This sprung pin locks the rotation of a hand-turned glass lifter. It enters 21 mm holes in a 10 mm plate, on a radius of 108 mm, against up to 196 N m. It slides in a fixed guide that starts 2 mm behind the plate: a 20 mm bore 64 mm deep, then a 6 mm floor with a 10.5 mm hole. A spring of 16 mm outside and 13.5 mm inside diameter, 40 mm long as fitted, pushes from that floor. Behind the floor comes a ball knob with an M8 thread. A pull of 12 mm must free the plate, and both ends of the travel need a firm stop. It is worked many times a day on dusty sites; the yearly number is 300.

At 108 mm radius the lock carries 196 / 0.108 = 1.8 kN. The nose is 19.7 mm thick, loose enough to slide in a dusty guide, and its load acts only 6.5 mm in front of the guide. Bending is about 16 MPa, so wear decides the material: C45, turned, whose nose can be induction-hardened.

The nose is 35 mm long. Engaged, it ends 1 mm inside the plate's front face and keeps 24 mm in the guide; pulled, it clears the plate by 3 mm. Its tapered tip finds the hole.

Behind it a 12 mm stem runs inside the spring and steps down to a 10 mm neck. That step meets the guide's floor after 12 mm and ends the pull. The knob, screwed against the neck's end, lands on the guide's rear face and ends the return. The M8 thread has a relief groove, so the knob seats fully.

The model, in build123d:

```python
"""Index plunger."""

from build123d import *

LEAD = 0.5  # lead-in chamfer
GUIDE_Y = 12
GUIDE_L = 70
GUIDE_FLOOR = 6
PLUNGER_D, PLUNGER_Y, PLUNGER_PULL, PLUNGER_PLAY = 20, 1, 12, 0.3
PLUNGER_STEM, PLUNGER_NECK, KNOB_THREAD, KNOB_THREAD_L = 12, 10, 8, 12
LATCH_SPRING = dict(wire=1.25, outer=16, active_coils=7, free_length=55, fitted_length=40)


def half_section(outside, inside=None):
    """What a turned piece is revolved from."""
    inside = inside or [(0, outside[0][1]), (0, outside[-1][1])]
    with BuildSketch(Plane.XZ) as section:
        Polygon(*[(d / 2, z) for d, z in outside + inside[::-1]], align=None)
    return section.sketch


def relief(d, pitch, shoulder, way):
    """(root diameter, from, to) of the groove that a thread ends in."""
    return (d - 1.5 * pitch, *sorted((shoulder, shoulder + way * 2 * pitch)))


def relief_section(root, start, end):
    return half_section([(root + 8, start), (root + 8, end)], [(root, start), (root, end)])


GUIDE_DEEP = GUIDE_L - GUIDE_FLOOR
PLUNGER_FLOOR = GUIDE_Y + GUIDE_DEEP - PLUNGER_Y
PLUNGER_NOSE, PLUNGER_STOP, PLUNGER_KNOB = PLUNGER_FLOOR - LATCH_SPRING["fitted_length"], PLUNGER_FLOOR - PLUNGER_PULL, PLUNGER_FLOOR + GUIDE_FLOOR
PLUNGER = [(PLUNGER_D - PLUNGER_PLAY - 3, 0), (PLUNGER_D - PLUNGER_PLAY, 2), (PLUNGER_D - PLUNGER_PLAY, PLUNGER_NOSE - LEAD),
           (PLUNGER_D - PLUNGER_PLAY - 2 * LEAD, PLUNGER_NOSE), (PLUNGER_STEM + 2 * LEAD, PLUNGER_NOSE), (PLUNGER_STEM, PLUNGER_NOSE + LEAD),
           (PLUNGER_STEM, PLUNGER_STOP),
           (PLUNGER_NECK, PLUNGER_STOP), (PLUNGER_NECK, PLUNGER_KNOB), (KNOB_THREAD, PLUNGER_KNOB),
           (KNOB_THREAD, PLUNGER_KNOB + KNOB_THREAD_L - 1), (KNOB_THREAD - 2, PLUNGER_KNOB + KNOB_THREAD_L)]
PLUNGER_RELIEF = relief(KNOB_THREAD, 1.25, PLUNGER_KNOB, 1)

with BuildPart() as part:
    revolve(half_section(PLUNGER))
    revolve(relief_section(*PLUNGER_RELIEF), mode=Mode.SUBTRACT)

result = part.part
```
